Design the upright that carries a snare drum's three-arm basket. Heights are from the top of the tilter's socket.

- Below: the socket, 17.00 mm in bore and 44 mm deep.
- Above: the basket's hub, with its lower face at 83.5 mm and a 19.00 mm bore, 18.5 mm deep.
- Between: a nut, thread Tr 20 × 2, 12 mm high with 11 mm of thread from its lower face. It rests on the socket at its lowest and climbs 40.4 mm. It pushes up a slider, 21 mm high with a 20 mm bore, which must be guided at every height.

The nut pushes with 425 N. A knock of 100 N on one arm, 185 mm out, bends the post. The controls must turn freely after years of damp storage. Bright finish; 20,000 a year.

The slider passes over both thread and plain shank, so I give them one diameter, 19.85 mm. The thread's crests then guide the slider just as the shank does.

Thread and run-out groove together are 52.5 mm long: 40.4 mm of climb plus the nut's 12 mm. Above them the full shank begins, with a lead-in for the slider.

The lower end is turned to 17.03 mm for 42 mm and the upper to 19.03 mm for 18 mm. Both press in 0.03 mm tight and are cross-pinned with 3 mm pins, drilled after pressing.

A 14.3 mm bore right through saves weight. The weakest section is the lower seat at the socket's mouth: 100 × 185 / 244 mm³ = 76 MPa. S235 is enough, so the post is turned from thick-walled mild steel tube. It is chrome-plated with bare seats, and the thread is cut with room for the coat.

The part in CadQuery (millimetres):

```python
"""Post."""

from math import copysign, radians, tan
import cadquery as cq

BASKET_TURN = 65
TIGHT = 0.03
LEAD_IN = 0.3
LEAD_L = 1.5
PIN_D = 3
HUB_H = 21
HUB_PIN_Z = -2
HUB_BORE = 19
HEAD_SOCKET_H = 44
HEAD_BORE = 17
HEAD_PIN_Z = 9
POST_D, POST_L = 19.85, 83.5
POST_FOOT, POST_TOP, POST_BORE = 42, 18, 14.3
THREAD_D, THREAD_PITCH, THREAD_ANGLE, THREAD_ROOT_GAP = 20, 2, 30, 0.25
THREAD_L, THREAD_PLAY, RELIEF_D, RELIEF_W = 52.5, 0.1, 17.3, 4.5  # long enough to wind the basket shut
TILT_Z = 397.5
POST_Z = TILT_Z + HEAD_SOCKET_H / 2
HUB_Z = POST_Z + POST_L + HUB_H / 2


def seat_profile(fit, end, shoulder):
    """Points (r, z) of a seat that is pressed into a bore of that fit, from its lead-in inward."""
    r = (fit + TIGHT) / 2
    return [(r - LEAD_IN, end), (r, end + copysign(LEAD_L, shoulder - end)), (r, shoulder)]


def groove_width(depth):
    """Width of the thread's groove, that far below the pitch line."""
    return THREAD_PITCH / 2 + THREAD_PLAY - 2 * depth * tan(radians(THREAD_ANGLE / 2))


def thread_groove(side, start, length):
    """The groove, turn by turn: side is -1 on the post and 1 in the nut."""
    r, deep = (THREAD_D - THREAD_PITCH / 2) / 2, THREAD_PITCH / 4 + THREAD_ROOT_GAP
    turn = (
        cq.Workplane("XZ")
        .polyline([(r + side * d, s * groove_width(d) / 2) for d, s in ((deep, -1), (deep, 1), (-deep, 1), (-deep, -1))])
        .close()
        .sweep(cq.Wire.makeHelix(THREAD_PITCH, THREAD_PITCH, r), isFrenet=True)
        .val()
    )
    return (
        cq.Workplane("XY")
        .pushPoints([(0, 0, start + k * THREAD_PITCH) for k in range(-2, int(length / THREAD_PITCH) + 2)])
        .eachpoint(lambda loc: turn.moved(loc))
    )


r, end, run_out = POST_D / 2, POST_L + POST_TOP, THREAD_L - RELIEF_W
post = (
    cq.Workplane("YZ")
    .polyline([
        (POST_BORE / 2, -POST_FOOT), *seat_profile(HEAD_BORE, -POST_FOOT, 0), (r - 0.6, 0), (r, 0.6), (r, run_out),
        (RELIEF_D / 2, run_out), (RELIEF_D / 2, THREAD_L), (r - LEAD_IN, THREAD_L), (r, THREAD_L + LEAD_L),
        (r, POST_L), *seat_profile(HUB_BORE, end, POST_L)[::-1], (POST_BORE / 2, end),
    ])
    .close()
    .revolve(360, (0, 0, 0), (0, 1, 0))
    .cut(thread_groove(-1, 0, run_out - THREAD_PITCH))
)

pin = cq.Workplane("YZ").circle(PIN_D / 2).extrude(POST_D, both=True)
post = (
    post
    .cut(pin.translate((0, 0, TILT_Z + HEAD_PIN_Z - POST_Z)))
    .cut(pin.rotate((0, 0, 0), (0, 0, 1), BASKET_TURN).translate((0, 0, HUB_Z + HUB_PIN_Z - POST_Z)))
)

result = post
```
